Both ends of an AAA cell in a toy need a terminal; use the same piece twice. The bay is plastic. At each end a groove 0.45 wide and 9.2 across runs down to the bay's floor, and the cell's axis lies 5.6 above that floor. Ledges in front of the groove stand 1.7 from the end wall and 6.4 apart. A curved door closes the bay; over one edge of each groove its inside comes down to about 8.3 above the floor, and it rises towards the other edge. At the plus end the cell's button must touch between the ledges, while the flat base of a reversed cell, resting on them, must not. The cell goes in base first, and its button is then pushed down across the terminal. At the minus end a coil spring, 3.4 inside, has to be centred on the cell's axis and soldered. A slot 3 wide and 1 deep leads through the 1.5 floor; behind it a 26 AWG lead is soldered on. The piece must stay put without glue. Current: 0.35 A, with peaks of 0.7 A. Quantity: 200,000 a year.

At 200,000 a year a flat piece off a strip is the natural choice: DC01 steel, 0.3 mm thick, stamped and nickel plated so that it solders and does not rust.

The plate is 9 mm wide and 9 mm high, with top corners rounded by 2 mm, as a square one would hit the curved door. One dimple, 0.9 mm high and centred 5.6 mm up, does all the work at both ends. Its top stands 1.2 mm from the wall, 0.5 mm short of the ledges, so a reversed cell stays clear. Its 45° flank is the ramp that the button slides over. Its base is 3.3 mm across, which centres the 3.4 mm spring.

A tang 2.9 mm wide passes through the floor's slot and is bent over behind it after insertion, which locks the plate in place. The bent tab has a 0.8 mm eye for the lead, 1.3 mm beyond the bend.

The part in OpenSCAD (millimetres):

```openscad
// Cell contact. Its tang is bent down on the floor's back, and has an eye for the wire.

$fn = 96;

WALL = 1.5;
CELL_Y = 19;
BAY_H = 11.2;
BAY_FLOOR = CELL_Y - BAY_H / 2;
CONTACT_T = 0.3;
CONTACT_W = 9;
CONTACT_H = 9;
CONTACT_TANG = 3;
CONTACT_CORNER = 2;
CONTACT_BEND = 0.15;
CONTACT_TAB = 2.8;
CONTACT_EYE = 1.3;
CONTACT_EYE_D = 0.8;
DIMPLE_TOP = 1.5;
DIMPLE_H = 0.9;
EPS = 0.01;

function arc(r, from, to, steps = 24) =
    [for (i = [0:steps]) let (a = from + (to - from) * i / steps) r * [cos(a), sin(a)]];

// From the bay's floor: the plate stands along +x.
module contact_outline() {
    hull() {
        translate([0, -CONTACT_W / 2])
            square([CONTACT_H - CONTACT_CORNER, CONTACT_W]);
        for (side = [-1, 1])
            translate([CONTACT_H - CONTACT_CORNER, side * (CONTACT_W / 2 - CONTACT_CORNER)])
                circle(CONTACT_CORNER);
    }
}

module dimple() {
    translate([CELL_Y - BAY_FLOOR, 0, -EPS])
        cylinder(h = DIMPLE_H + EPS, r1 = DIMPLE_TOP / 2 + DIMPLE_H + EPS, r2 = DIMPLE_TOP / 2);
}

// Its dimple is the ramp and the seat for the cell's pip, and at the other end centres the spring.
module contact_plate() {
    difference() {
        union() {
            linear_extrude(CONTACT_T)
                contact_outline();
            translate([0, 0, CONTACT_T])
                dimple();
        }
        dimple();
    }
}

// The tang goes through the floor, and bends down to the tab with the eye.
module contact_tang() {
    bend = [CONTACT_BEND - WALL, -CONTACT_BEND];
    outer = CONTACT_BEND + CONTACT_T;
    side = concat(
        [[EPS, 0], [EPS, CONTACT_T]],
        [for (p = arc(outer, 90, 180)) bend + p],
        [bend + [-outer, -CONTACT_TAB], bend + [-CONTACT_BEND, -CONTACT_TAB]],
        [for (p = arc(CONTACT_BEND, 180, 90)) bend + p]
    );
    difference() {
        rotate([90, 0, 0])
            linear_extrude(CONTACT_TANG - 0.1, center = true)
                polygon(side);
        translate([bend[0] - outer - EPS, 0, -CONTACT_BEND - CONTACT_EYE])
            rotate([0, 90, 0])
                cylinder(h = CONTACT_T + 2 * EPS, d = CONTACT_EYE_D);
    }
}

union() {
    contact_plate();
    contact_tang();
}
```
